The electronics of an unmanned aircraft, 0.7 kg in all, sit on one tray that must lift out as a unit for bench work. From the front face of the first frame, supports lie at 0 to 12 mm and 128 to 140 mm, in openings 184 mm wide. A third frame at 316 to 322 mm has a slot 136 mm wide and 6.3 mm high. Two wing rails run 92 mm above the supports, 180 mm apart as far as 90 mm and closing to 128 mm from 210 mm aft. A fuel tank ahead of the first frame stands 65 mm above the supports. Screws from above hold the tray at 21 and 119 mm, 38 mm each side of the centreline. A power board needs M3 posts at 142 and 232 mm, at 44 mm left and 76 mm right; under the two at 142 mm the second frame is notched, 16 mm wide and 4 mm deep. Two radios need them at 266 and 306 mm, 12 and 56 mm to each side. An autopilot 54 mm wide is strapped down at 58 mm. Design for 6 g; 12 a year.

To come out quickly, the tray is fixed at one end only. Its tail slips into the rear slot, which holds it down, and four screws secure the front. With those out it slides forward a little over 6 mm and lifts 30 mm. It is too wide to rise between the rails' rear ends, so the wing and the fuel tank must be off: it then goes 200 mm further forward and lifts clear.

I use 6 mm plywood, which fits the slot with 0.3 mm to spare and takes pressed-in nuts. Twelve 4 mm holes hold tee nuts for the posts, so no loose nut is needed underneath. The 13 mm flanges of the two at 142 mm reach 4.5 mm over the second frame, into its notches.

The longest free span is 176 mm. All 41 N at its middle gives 1,800 N mm. The weakest section, beside the 64 × 90 mm opening under the power board, keeps 80 mm of width: 480 mm³ and 3.8 MPa.

The tray is 170 mm wide as far as the board's rear posts, then tapers to 132 mm to enter the slot. Two slots take the autopilot's strap. The outline is laser-cut and the fine holes are drilled.

The model, in CadQuery:

```python
"""Avionics tray. x runs aft, with the first frame's front face at x = 1030.
The tray is drawn on edge: z to the right, its top toward -y."""

import cadquery as cq

RIGHT, LEFT = 1, -1
SIDES = {RIGHT: "Right", LEFT: "Left"}
PLY = 6
GEAR_FRAME_X = (1030, 1158)
GEAR_FRAME_T = 12
REAR_FRAME_X = 1346
CLEAT, CLEAT_SCREWS = (18, 104), (-38, 38)  # under the avionics tray
CLEAT_X = (GEAR_FRAME_X[0] + GEAR_FRAME_T + CLEAT[0] / 2, GEAR_FRAME_X[1] - CLEAT[0] / 2)
TEE_NUTS = {3: (4, 13, 5, 1), 5: (6.5, 15, 10, 1.4), 6: (8, 19, 10, 1.4)}  # DIN 1624: barrel, flange, length, flange's thickness
STRAP_WIDE = 20
AUTOPILOT_X, RADIO_X, RADIO_Y, RADIO_HOLES = 1088, 1316, {"Telemetry modem": -34, "Video transmitter": 34}, (40, 44)
BOARD_X = 1217
BOARD_Y = 16
BOARD_HOLES = (120, 90)


def flat(sketch, thickness):
    """A sheet piece from its outline."""
    return sketch.extrude(thickness / 2, both=True)


def window(x, y, radius):
    """A cutter for a rounded rectangle between these limits."""
    outline = cq.Workplane("XZ").center((x[0] + x[1]) / 2, (y[0] + y[1]) / 2).rect(x[1] - x[0], y[1] - y[0])
    return flat(outline, PLY).edges("|Y").fillet(radius)


def holes_at(points, d):
    return flat(cq.Workplane("XZ").pushPoints(points).circle(d / 2), PLY)


def strap_slots(x, y, half):
    """Cutters for two slots for a strap round a load of this half width."""
    right, left = [
        window((x - STRAP_WIDE / 2 - 1, x + STRAP_WIDE / 2 + 1), (y + s * half - 3, y + s * half + 3), 1)
        for s in SIDES
    ]
    return right.union(left)


def four(pitches):
    return [(a * pitches[0] / 2, b * pitches[1] / 2) for a in (-1, 1) for b in (-1, 1)]


def board_holes():
    return four(BOARD_HOLES)


def tray_posts():
    """Places on the avionics tray of the spacers under the board, then under each radio."""
    board = [(BOARD_X - y, BOARD_Y + x) for x, y in board_holes()]  # the board is turned a quarter
    radios = [(RADIO_X + x, middle + y) for middle in RADIO_Y.values() for x, y in four(RADIO_HOLES)]
    return board + radios


def make_avionics_tray():
    edge = [(GEAR_FRAME_X[0], 85), (1262, 85), (REAR_FRAME_X - 6, 66), (REAR_FRAME_X + PLY, 66)]
    outline = cq.Workplane("XZ").polyline([(x, -y) for x, y in edge] + edge[::-1]).close()
    return (
        flat(outline, PLY)
        .cut(holes_at(tray_posts(), TEE_NUTS[3][0]))
        .cut(holes_at([(x, y) for x in CLEAT_X for y in CLEAT_SCREWS], 3.3))
        .cut(window((BOARD_X - 32, BOARD_X + 32), (BOARD_Y - 45, BOARD_Y + 45), 12))
        .cut(strap_slots(AUTOPILOT_X, 0, UNITS["Autopilot"][0][1] / 2))
    )


UNITS = {  # size, corner, sockets in each end
    "Autopilot": ((84, 54, 30), 3, (6, 3))}

result = make_avionics_tray()
```
